At a robot's elbow a 38 mm bundle of cables leaves the hollow lower arm along the elbow axis and enters a plate that turns with the forearm through 280°. The arm's open head needs closing round that passage. From the head's machined face, on the elbow axis: the opening is 160 mm across, the face 214 mm, and six M6 threads 10 mm deep lie on a 180 mm circle. The turning plate runs 10 mm outside the face. A plastic bush on it, 77 mm across, reaches 2 mm inside the face and must turn freely. Loads are only the cables' rubbing. One per robot, 300 a year, in a damp hall.

What limits this cover is the 10 mm to the turning plate. A flat sheet with low button heads fits: 4 mm of steel and 3.3 mm of head leave 2.7 mm of running gap. A cast or domed cap would gain nothing.

It is laser-cut from S235, tumbled and painted. The port is 80 mm, which leaves 1.5 mm all round the 77 mm bush. The bush passes right through the sheet, so the cables touch smooth plastic and never the steel edge.

The outside is 198 mm, which laps the 160 mm opening by 19 mm and stays within the machined face. Six 6.6 mm holes sit in the middle of that land. M6 x 12 screws have 8 mm in the thread and stop short of the bottom of the 10 mm holes.

The part in FreeCAD (millimetres):

```python
"""Arm cap."""

import math
import FreeCAD as App
import Part
from FreeCAD import Vector

CLEAR = {3: 3.4, 4: 4.5, 5: 5.5, 6: 6.6, 8: 9, 10: 11, 12: 13.5, 16: 17.5, 20: 22}


def ring(pcd, count, start=0, centre=(0, 0)):
    return [polar(pcd / 2, start + 360 * k / count, centre) for k in range(count)]


def polar(r, angle, centre=(0, 0)):
    return centre[0] + r * math.cos(math.radians(angle)), centre[1] + r * math.sin(math.radians(angle))


CAP_D, CAP_THICK, CAP_PORT, CAP_PCD = 198, 4, 80, 180

MIDDLE = [(0, 0)]


def circles(d, spots=MIDDLE):
    return [Part.makeCylinder(d / 2, CAP_THICK, Vector(x, y, 0)) for x, y in spots]


sheet = Part.makeCylinder(CAP_D / 2, CAP_THICK)
windows = circles(CAP_PORT) + circles(CLEAR[6], ring(CAP_PCD, 6))

result = sheet.cut(windows)
Part.show(result)
```
